This is a bright trim strip that wraps the tail of a small drone's upper shell and matches the trim on its nose. It carries no load beyond a fingernail trying to lift it.

Positions are from the centre plane, the plane of the hull's rearmost edge, and the strip's mid-height.

- The tail wall leans forward as it rises: it is 0.9 mm ahead of the rear plane at 2.3 mm below mid-height, and 2.2 mm ahead at 1.7 mm above.
- Two holes of 1.9 mm run fore and aft at 8 mm each side of centre, at mid-height. They go right through the wall, whose inner face is about 3.5 mm ahead of the rear plane there.
- Each end lies in a recess cut into the blend of an arm hinge. The recess is 3.2 mm high and ends 8.1 mm ahead of the rear plane.
- The strip should stand no more than 1.5 mm off the hull.
- Quantity: 100,000 a year.

Nothing here asks for strength, so the strip is moulded in ABS and painted silver.

It stands about 1.2 mm off the hull, enough to mould as a long thin U and still inside the 1.5 mm allowed. Its inner face is cut to the leaning tail wall, so no gap shows along its edges.

It is 3 mm high at its ends, which leaves 0.1 mm above and below in the recesses. The ends stop 8 mm ahead of the rear plane, again with 0.1 mm to spare. The upper and lower edges converge toward the tail by 1° each, so the band draws straight out of the cavity.

The strip is glued to the shell. Two 1.8 mm pegs enter the 1.9 mm holes and set its height and centre while the glue sets. They end 3.9 mm ahead of the rear plane, just past the inner face of the wall, and the holes are open there, so they can't hold the band off its seat.

The part in CadQuery (millimetres):

```python
"""Tail band, in the aircraft's coordinates: +y points to the tail, the rear plane is y = 54, and the strip's mid-height is z = 43.3."""

import math
import cadquery as cq

SIDES = (1, -1)
DRAFT = 1
NOSE_Y, TAIL_Y, NOSE_BOW, TAIL_BOW = -61.5, 54, 2.4, 1.5
NOSE_W, TAIL_W, WAIST_Y = 22.4, 22.2, -4  # half widths
UPPER_WAIST = 24.8
NOSE_R, TAIL_R, TAIL_FLARE = 6.5, 5, 3  # the tail's corners grow rounder as it draws in
BELLY_Z = 15  # the belly is flat
UPPER_LEVELS = [(33, 0, 0, 0), (37, 0.07, 0.07, 0.25), (41, 0.15, 0.15, 0.9), (45, 0.35, 0.4, 2.2), (49, 1.3, 2.1, 4.4), (53, 3.5, 5.9, 7.2), (57, 6.4, 10.5, 10.2)]
ROOF_Y, ROOF_Z, ROOF_LONG_R, ROOF_CROSS_R, ROOF_EDGE_R = -16, 53.8, 290, 160, 3
TAIL_BAND_Z, TAIL_BAND_T, TAIL_BAND_END = (41.8, 44.8), 1.2, 46  # it runs on across the tail
TAIL_PEG_X, TAIL_PEG_D = 8, 1.8


def lean(height, draft=DRAFT):
    return abs(height) * math.tan(math.radians(draft))


def peg(d, y0, y1, x, z):
    """A boss of diameter d at y0 that narrows toward y1, nearer the nose."""
    return cq.Solid.makeCone(d / 2, d / 2 - lean(y1 - y0), y0 - y1, cq.Vector(x, y0, z), cq.Vector(0, -1, 0))


def plan(z, side=0, nose=0, tail=0):
    front, rear = (NOSE_W - side, NOSE_Y + NOSE_BOW + nose), (TAIL_W - side, TAIL_Y - TAIL_BOW - tail)
    waist = UPPER_WAIST - side
    wire = (
        cq.Workplane("XY")
        .moveTo(-front[0], front[1])
        .threePointArc((0, NOSE_Y + nose), front)
        .threePointArc((waist, WAIST_Y), rear)
        .threePointArc((0, TAIL_Y - tail), (-rear[0], rear[1]))
        .threePointArc((-waist, WAIST_Y), (-front[0], front[1]))
        .close()
        .val()
    )
    nose_r = NOSE_R - min(side, nose, 2)
    tail_r = max(min(TAIL_R + TAIL_FLARE * (tail - side), 13) - min(side, tail), 3)
    face = cq.Face.makeFromWires(wire)
    for corners, radius in (("<Y", nose_r), (">Y", tail_r)):
        face = face.fillet2D(radius, cq.Workplane(obj=face).vertices(corners).vals())
    return face.outerWire().moved(cq.Location(cq.Vector(0, 0, z)))


def crown():
    """All that lies under the roof's doubly curved face."""
    half = 32
    edge = ROOF_Z - ROOF_CROSS_R + math.sqrt(ROOF_CROSS_R ** 2 - half ** 2)
    axis_z = ROOF_Z - ROOF_LONG_R
    return (
        cq.Workplane("XZ", origin=(0, ROOF_Y, 0))
        .moveTo(-half, edge)
        .threePointArc((0, ROOF_Z), (half, edge))
        .lineTo(half, BELLY_Z)
        .lineTo(-half, BELLY_Z)
        .close()
        .revolve(30, (0, axis_z, 0), (1, axis_z, 0))
        .rotate((0, ROOF_Y, axis_z), (1, ROOF_Y, axis_z), -15)
    )


def upper_hull():
    """The canopy."""
    return (
        cq.Workplane(obj=cq.Solid.makeLoft([plan(*level) for level in UPPER_LEVELS]))
        .intersect(crown())
        .faces(">Z")
        .edges()
        .fillet(ROOF_EDGE_R)
    )


def tail_band_skin(out):
    low, high = UPPER_LEVELS[2:4]
    levels = ((low[0] - 1, *low[1:3], low[3] - 0.3), high)
    return cq.Workplane(obj=cq.Solid.makeLoft([plan(z, side - out, nose, tail - out) for z, side, nose, tail in levels], True))


def tail_band():
    """Without its pegs."""
    low, high = TAIL_BAND_Z
    length = TAIL_Y + 3 - TAIL_BAND_END
    strip = (
        cq.Workplane("XZ", origin=(0, TAIL_BAND_END, (low + high) / 2))
        .rect(60, high - low)
        .workplane(offset=-length)
        .rect(60 - 2 * lean(length), high - low - 2 * lean(length))
        .loft(ruled=True)
    )
    return tail_band_skin(TAIL_BAND_T).intersect(strip).cut(upper_hull())


band = tail_band()
for s in SIDES:
    band = band.union(cq.Workplane(obj=peg(TAIL_PEG_D, TAIL_Y - 1.2, TAIL_Y - 3.9, s * TAIL_PEG_X, sum(TAIL_BAND_Z) / 2)))

result = band
```
